A bracelet's chain has to be joined to the tip of its ornamental plate, and this piece is the joint. The plate is 2.5 mm thick, with a 3 mm hole whose edge lies 1.9 mm from the plate's point; the first chain link is 2.5 mm wire, 4.7 mm wide inside, and must swing freely. Both neighbours are already closed when the piece goes on. It carries 50 N without lasting deformation, lies against skin and sweat, and may hold no nickel and less than 0.05 % lead. Its joint should not show under the silver finish that follows. 3,000 are needed a year.

Since both neighbours are closed, the piece has to arrive open: half-hard brass wire bent to a U, threaded, closed round and welded.

I take 2 mm wire. It leaves 1 mm of play in the 3 mm hole, of which the ring's own curve uses about 0.2 mm across the plate's thickness. The centre-line radius is 4.4 mm, so the inside is 6.8 mm. The plate's 1.9 mm edge and the link's 2.5 mm wire fill 4.4 mm of that, and 2.4 mm is left for swinging.

At 50 N the bending is 0.318 × 50 × 4.4 = 70 N·mm, or 89 MPa, and about 107 with the curvature. Drawn wire bears 330 MPa, but fully softened brass only about 110. So the seam is pulse-welded, not torched, and a pull test has to prove it. It is then dressed smooth, which leaves a plain round ring that can turn in the hole without catching.

CAD program (FreeCAD, mm):

```python
"""End ring."""

import FreeCAD as App
import Part
from FreeCAD import Vector

RING_WIRE, RING_R = 2, 4.4

# its seam is pulse-welded and dressed smooth
result = Part.makeTorus(RING_R, RING_WIRE / 2, Vector(0, 0, 0), Vector(0, 0, 1))
Part.show(result)
```
